The brand's accent colour goes on the wheels of a pool cleaner, as a three-bladed emblem on each black ASA wheel cover. The cover is a shallow dome that rises 2.8 mm from a radius of 69.3 mm to its centre. It has three 3.7 mm holes at 48 mm radius, 120 degrees apart. The emblem must hide three moulding windows, about 14 mm wide, between 29 and 34 mm radius, each 13 degrees clockwise of a hole. It must also clear a gate mark up to 0.7 mm high at the dome's centre. It carries no load beyond knocks against pool walls, may stand 5 mm proud of the dome, and sees sun and chlorine. Colours change between batches. Make 80,000 a year.

Colour is this part's whole job, so it is moulded in coloured ASA, which holds its colour in the sun better than ABS. A new colour needs new pellets and nothing else.

The underside follows the dome, and the top runs parallel, 3.3 mm above it. Three swept blades reach 69 mm radius, just inside the dome's edge, and are broad enough near the middle to hide the windows. A 1.2 mm chamfer runs round the top edge, so the piece has no sharp rim when it meets a wall. A smaller star is sunk 1.2 mm into the face, which leaves 2 mm of plastic.

Under the centre is a relief for the cover's gate mark; without it the emblem would rock. A roof 0.7 mm above the dome would touch a mark of the full 0.7 mm, so it lies at 0.9 mm, which clears the mark by 0.2 mm and leaves 1.2 mm of plastic there. Three 3.6 mm pegs fit the holes and set the angle, and the piece is then welded to the cover, with no screw to show. The weld is ultrasonic, and a smooth underside would give it nothing to melt first. So two ridges run along each blade, one on either side of the peg and clear of the windows, 0.4 mm high and 0.8 mm wide at the foot. They stay 2 mm inside the blade's edge, to keep the melt out of sight.

The part in build123d (millimetres):

```python
"""Ornament. z is the wheel's axis and points outward; the cover's dome has its centre at z = 6.2 and its edge at z = 3.4."""

import math
from build123d import *

UP, DOWN = (0, 0, 1), (0, 0, -1)
DRAFT = 0.7
GATE_SINK = 0.9  # how far the relief for the cover's gate mark rises above the dome
TRACK_IN = 73.1
WHEEL_R = TRACK_IN
COVER_CROWN, COVER_DISH = 6.2, (69.3, 3.4)
PEG_R = 48
PEG_ANGLE = -9
BLADE = [(69, 0), (56, -19), (27, -117)]  # radius, angle: tip, shoulder, notch
INNER_BLADE = [(38, -15), (32, -28), (16.5, -135)]
ORNAMENT_THICK = 3.3
ORNAMENT_GAP = 0.07  # between the dome and the underside
RIDGE_HEIGHT = 0.4  # its sides lean by 45 degrees, so the foot is twice as wide
RIDGES = [(-4, 38, 62), (-16, 38, 54)]  # angle, and the radii between which it runs


def post(at, d, height, way=UP, draft=DRAFT):
    """A round boss, peg or hole that narrows from d; a negative draft widens it."""
    plane, end = Plane(at, z_dir=way), d / 2 - height * math.tan(math.radians(draft))
    return Solid.make_cone(d / 2, end, height, plane) if draft else Solid.make_cylinder(d / 2, height, plane)


def bore(at, d, depth, way=UP):
    return post(at, d, depth, way, 0)


def polar(r, angle):
    return r * math.cos(math.radians(angle)), r * math.sin(math.radians(angle))


def dome_radius():
    sag = COVER_CROWN - COVER_DISH[1]
    return (COVER_DISH[0] ** 2 + sag ** 2) / (2 * sag)


def dome(lift, r=WHEEL_R, floor=-30):
    """All under the cover's dome, raised by lift."""
    radius = dome_radius()
    ball = Solid.make_sphere(radius, Plane((0, 0, COVER_CROWN + lift - radius), x_dir=DOWN, z_dir=(1, 0, 0)))
    return ball & bore((0, 0, floor), 2 * r, 60)


def star(blade):
    return [polar(r, a - 120 * k) for k in range(3) for r, a in blade][::-1]


def gate_relief():
    """Under the ornament, over the cover's gate."""
    return post((0, 0, COVER_CROWN - 1), 10, 1 + GATE_SINK, UP, 45)


def weld_ridge(angle, start, end):
    """Follows the underside between two radii; drawn before it melts into the cover."""
    radius, side = dome_radius(), 2 * RIDGE_HEIGHT  # the upper half lies inside the ornament
    tip = radius - RIDGE_HEIGHT
    profile = Face(Wire.make_polygon([(0, 0, tip), (0, side, tip + side), (0, -side, tip + side)]))
    ridge = Solid.revolve(profile, math.degrees((end - start) / radius), Axis.Y)
    return Rot(0, 0, angle) * Pos(0, 0, COVER_CROWN + ORNAMENT_GAP - radius) * Rot(0, math.degrees(start / radius), 0) * ridge


with BuildPart() as ornament:
    with BuildSketch():
        Polygon(*star(BLADE), align=None)
    extrude(amount=14, taper=1)
    add(dome(ORNAMENT_THICK), mode=Mode.INTERSECT)
    chamfer(ornament.faces().filter_by(GeomType.PLANE, reverse=True).sort_by(SortBy.AREA)[-1].edges(), 1.2)
    add([dome(ORNAMENT_GAP), gate_relief()], mode=Mode.SUBTRACT)
    with BuildSketch(Plane.XY.offset(14)):
        Polygon(*star(INNER_BLADE), align=None)
    sunk = extrude(amount=7, dir=DOWN, taper=4, mode=Mode.PRIVATE)
    add(sunk - dome(ORNAMENT_THICK - 1.2), mode=Mode.SUBTRACT)
    with PolarLocations(PEG_R, 3, PEG_ANGLE):
        add(post((0, 0, 6), 3.6, 4, DOWN))
    with PolarLocations(0, 3):
        add([weld_ridge(*ridge) for ridge in RIDGES])

result = ornament.part
```
